- A lug buried in the root of a moulded nylon propeller blade. It carries the blade's pull to the pivot bush.
- Need: 12,000 a year.
- Datum: the pivot's axis; x outward along the blade.
- Bush: bronze, 13 mm outside, pressed into this part.
- Blade root: a disc 32 mm across and 10.5 mm thick at the pivot. Farther out the blade is about 33 mm wide and 8.6 thick at x = 27, and 6 to 6.6 thick at x = 70. Nylon must cover the lug everywhere, and flow round it without thick lumps.
- Load: 6 kN outward at top speed, from zero on each flight.
- The nylon must not slide along the lug, even if it doesn't stick.
- Damp reaches it through the nylon.

The pull is high and the room thin, so the lug is spring-hard 301 stainless, 1.5 mm thick. It is flat, and a compound die pierces and blanks it in one stroke.

A 13 mm hole takes the bush in an eye 26 mm across. The tail tapers from 20 mm wide to 8 at x = 68, because it has handed over most of its load by then. Ten 4 mm holes, three pairs and then four in line, let the nylon join through the steel and lock it without adhesion.

Strength is checked at the third pair, as if the four holes beyond it took the whole load: (18.3 − 8) x 1.5 = 15.4 mm², so 6 kN makes 390 MPa. Spring-hard 301 yields at more than twice that. The eye's edge presses on the bush with 6,000/(13 x 1.5) = 308 MPa, less what the surrounding nylon takes. That is the place to watch in a spin test. The outer corners are rounded to 3 mm so that they don't notch the nylon.

CAD program (OpenSCAD, mm):

```openscad
// Blade tang. A steel lug in the blade's root. It takes the pull at the bush, the nylon locks through its holes, and it leaves walls thin enough to pack solid

$fn = 96;

BLADE_BUSH = [10.08, 13];
TANG_Z = -0.5;
TANG_THICK = 1.5;
TANG_EYE = 13;
TANG_HOLE = 4;
TANG_SIDE = [[16, 10], [30, 9], [44, 6.2], [68, 4]];  // half widths along the blade
TANG_END = 3;  // the radius of its corners
TANG_HOLES = [
    each pairs([for (x = [14, 21, 28]) [x, 4]]),
    for (x = [35, 42, 49, 56]) [x, 0]
];

// A whole outline from its right half.
function both(half) = [
    each half,
    for (i = [len(half) - 1 : -1 : 0]) [half[i][0], -half[i][1]]
];

// Each point and its mirror image on the left.
function pairs(points) = [for (p = points, side = [-1, 1]) [p[0], side * p[1]]];

module tang_plan() {
    // round the outer corners, then the inner ones
    offset(r = -TANG_END) offset(delta = TANG_END)
        offset(r = TANG_END) offset(delta = -TANG_END)
            union() {
                circle(TANG_EYE);
                polygon(both([[0, TANG_SIDE[0][1] + 1], each TANG_SIDE]));
            }
}

module tang() {
    translate([0, 0, TANG_Z])
        linear_extrude(TANG_THICK)
            difference() {
                tang_plan();
                circle(d = BLADE_BUSH[1]);
                for (p = TANG_HOLES)
                    translate(p) circle(d = TANG_HOLE);
            }
}

tang();
```
